This tube encloses an actuator's nut and rod, keeps the nut from turning and lets switches strapped outside sense a magnet ring within. Its rear end, the datum, bottoms in a gearbox socket 16 mm deep with a 45 × 1.5 thread that stops 3 mm short of the floor. At 268.5 mm a guide head seats against the front end: 45 mm outside, with a 40.4 mm pilot 11 mm long and then a 40 × 1.5 thread from 14 to 23 mm inside. An M3 set screw in the tube's wall locks the head, in a groove 39 mm across and 4 mm wide, centred 6 mm inside. Removable locking compound seals both large threads, and keeps the nut's reversing torque from unscrewing the tube. A plastic ring on the nut, 37.6 mm across with two opposite slots 6.4 mm wide and floors 33.2 mm apart, slides between 9 and 209 mm. It brings 9 N m, or 23 N m in a stall; at the outer stop the head pulls with 15 kN. Conditions are dust and splashing water; production is 1,500 a year.

A steel tube would screen the magnet from the switches, and keys fixed inside it would cost extra work. Extruded 6063-T6 solves both: the field passes, and two ribs come with the section.

The profile is 45 mm outside with a 38 mm bore. The ribs are 6 mm wide and 2 mm high, with 0.4 mm radii for the extruder. They leave 0.4 mm over the ring's slot floors, so their flanks carry the torque. A 3 mm chamfer at the rear leads the ring in.

The ends are then machined. At the rear a 45 mm outside thread ends in a relief; at the front the ribs are cut away for 27 mm to make room for pilot bore and thread. The thinnest section that the pull crosses, at the front thread's relief, has about 308 mm², so 15 kN makes 49 MPa. A radial hole tapped M3, 6 mm from the front, takes a set screw that locks the head.

The part in CadQuery (millimetres):

```python
"""Outer tube."""

import cadquery as cq

OVERTRAVEL = 5  # from a switch's trip point to the hard stop
LEAD_IN = 0.5
RELIEF_W, RELIEF_OVER, RELIEF_UNDER = 3, 0.4, 2.2  # thread reliefs: width, and diameter against the major
BARREL_FRONT = -47.5
SOCKET_L = 16
TR_LEAD = 4
NUT_X = BARREL_FRONT + SOCKET_L - OVERTRAVEL
NUT_TURN = 360 * ((-NUT_X - TR_LEAD / 2) % TR_LEAD) / TR_LEAD  # its thread in the screw's groove; guide ring and ribs are clocked with it
TUBE_D, TUBE_BORE = 45, 38
RIB_W = 6
RIB_D = 34
RIB_R = 0.4
TUBE_REAR, TUBE_FRONT = BARREL_FRONT + SOCKET_L, -300
TUBE_THREAD_L = 14
HEAD_PILOT_D = 40.5
HEAD_PILOT_L = 11
HEAD_THREAD, HEAD_SPIGOT_L = 40, 23
LOCK_BACK, LOCK_ANGLE = 6, 15


def outline(corners):
    """The points of a turned half section, from corners (diameter, z) or (diameter, z, chamfer)."""
    spots = [cq.Vector(c[0] / 2, c[1]) for c in corners]
    points = []
    for k, corner in enumerate(corners):
        if len(corner) == 2:
            points.append(spots[k])
        else:
            points += [spots[k] + (other - spots[k]).normalized() * corner[2] for other in (spots[k - 1], spots[(k + 1) % len(spots)])]
    return [(p.x, p.y) for p in points]


def tube_section():
    """Through a rib."""
    length = TUBE_REAR - TUBE_FRONT
    floor = length - HEAD_SPIGOT_L - RELIEF_W - 1
    return [(RIB_D, 0, 3), (TUBE_D, 0, 1), (TUBE_D, TUBE_THREAD_L - 1), (TUBE_D - RELIEF_UNDER, TUBE_THREAD_L - 1), (TUBE_D - RELIEF_UNDER, SOCKET_L), (TUBE_D, SOCKET_L), (TUBE_D, length, 0.2),
            (HEAD_PILOT_D, length, LEAD_IN), (HEAD_PILOT_D, length - HEAD_PILOT_L - 1), (HEAD_THREAD, length - HEAD_PILOT_L - 1), (HEAD_THREAD, floor + RELIEF_W),
            (HEAD_THREAD + RELIEF_OVER, floor + RELIEF_W), (HEAD_THREAD + RELIEF_OVER, floor), (RIB_D, floor)]


def tube_bore():
    """The hollow of the extrusion, with a rib on +y and on -y."""
    rib_y = (RIB_D + RIB_W) / 2
    return (
        cq.Sketch()
        .circle(TUBE_BORE / 2)
        .push([(0, rib_y), (0, -rib_y)])
        .rect(RIB_W, RIB_W, mode="s")
        .reset()
        .vertices(cq.selectors.BoxSelector((-RIB_W, -TUBE_BORE, -1), (RIB_W, TUBE_BORE, 1)))
        .fillet(RIB_R)
        .reset()
    )


length = TUBE_REAR - TUBE_FRONT
tube = cq.Workplane("XZ").polyline(outline(tube_section())).close().revolve(360, (0, 0), (0, 1))
tube = tube.cut(cq.Workplane("XY").placeSketch(tube_bore()).extrude(length))
lock_hole = (
    cq.Workplane("YZ", origin=(TUBE_D / 2, 0, length - LOCK_BACK))
    .circle(3 / 2)
    .extrude(-4)
    .rotate((0, 0, 0), (0, 0, 1), LOCK_ANGLE - NUT_TURN)
)

result = tube.cut(lock_hole)
```
